Design the left hand of a toy panda robot: three fingers and a thumb, black, turned by the child about the forearm's axis and held there by friction. It doesn't grip anything.

The forearm's end is two half shells that close round the hand's root. Heights are from its end face, upward into the arm:
- a groove 7.5 mm across and 1.8 mm high for a 5 × 1.5 mm rubber ring, which must be squeezed by 0.25 mm;
- above it a 5.1 mm bore up to 3.03 mm;
- then a room 7.5 mm across, up to 4.4 mm.

The end face is about 18 mm across. The hand must turn without end, stay on under a 67 N pull, and have no sharp tips, as users are three and older. It will be dropped and bent. Production is 100,000 left hands a year.

The fingers are thin and take the knocks, so I use rigid, impact-modified PVC, which is tough, and mould hand and pivot in one piece.

The pivot is a 5 mm peg with a 7.2 mm head. The ring is stretched over the head, then the forearm's halves close round both and squeeze it. The head overlaps the bore by 1.05 mm all round. A core hole of about 2.7 mm runs up the peg to avoid a thick lump, and leaves 13.9 mm², so 67 N gives 5 MPa, against a yield strength of about 40 MPa. Soft PVC won't do: at 5 MPa it stretches by tens of per cent, and the hollow head could fold and slip through the bore.

The palm is a dome 17.2 mm across and 3.8 mm deep, just inside the forearm's end. Fingers 5.4 mm thick reach 9.7 mm below the end face, and the thumb is 1.6 mm shorter. Each narrows at a knuckle and ends in a rounded claw.

All digits point along the peg's axis, so the mould opens that way. Only the neck behind the head needs slides, two of them.

CAD program (CadQuery, mm):

```python
"""Paw left."""

import math
import cadquery as cq

DRAFT = 1
PLAY = 0.15  # a side, between moulded or cast pieces
O_RING = 5
CUFF_WALL = 3
PAW_RADIUS, PAW_DOME = 8.6, 3.8
WRIST_JOURNAL, WRIST_HEAD = O_RING / 2, 3.6
FINGERS, THUMB = ((3, -4.9), (4.5, 0), (3, 4.9)), (-4.3, -2.6)
FINGER_RADIUS, KNUCKLE, CLAW, THUMB_SHORT = 2.8, 5.9, 3.8, 1.6


def slope(degrees):
    return math.tan(math.radians(degrees))


def box(x0, x1, y0, y1, z0, z1):
    return cq.Workplane("XY").box(x1 - x0, y1 - y0, z1 - z0, centered=False).translate((x0, y0, z0))


def turned(outline, curve=()):
    """An outline (radius, height), straight and then curved, turned about Z."""
    sketch = cq.Workplane("XZ").polyline([*outline, *curve[:1]])
    if curve:
        sketch = sketch.spline(curve[1:], includeCurrent=True)
    return sketch.close().revolve(360, (0, 0, 0), (0, 1, 0))


CONE = slope(1.5 * DRAFT)


def mushroom(neck, head, wall):
    """A peg along +Z that passes a wall and ends in a head."""
    under, top = wall + 0.03 + PLAY, wall + PLAY + 1.1
    return turned([(0, -0.5), (neck, -0.5), (neck, under), (head, under + (head - neck) * CONE), (head, top), (0, top + 0.05)])


def digit(x, y, short):
    r, knuckle = FINGER_RADIUS, -KNUCKLE + short
    claw = [(r - 0.8, knuckle - 0.3), (r - 1, knuckle - 0.45 * CLAW), (r - 1.7, knuckle - 0.87 * CLAW), (0, knuckle - CLAW)]
    finger = [(0, -0.6), (r - 0.1, -0.6), (r - 0.2, knuckle + 0.3), (r - 0.4, knuckle - 0.1)]
    return turned(finger, claw).translate((x, y, 0))


def make_paw_left():
    r = PAW_RADIUS
    dome = turned(
        [(0, 0), (r, -0.15)],
        [(r - 0.03, -0.9), (r - 0.6, -2), (r - 2.4, -3.1), (r / 2.4, -PAW_DOME + 0.15), (0, -PAW_DOME)],
    )
    grooves = box(-0.9, -0.4, -9, 9, -9, -2).union(box(-9, -0.6, 0.5, 1, -9, -2)).cut(dome.translate((0, 0, 0.25)))
    paw = dome.cut(grooves)
    for x, y in FINGERS:
        paw = paw.union(digit(x, y, 0))
    paw = paw.union(digit(*THUMB, THUMB_SHORT))
    paw = paw.union(mushroom(WRIST_JOURNAL, WRIST_HEAD, CUFF_WALL))
    return paw.cut(turned([(0, -1.6), (1.3, -1.6), (1.4, CUFF_WALL + 2), (0, CUFF_WALL + 2)]))


result = make_paw_left()
```
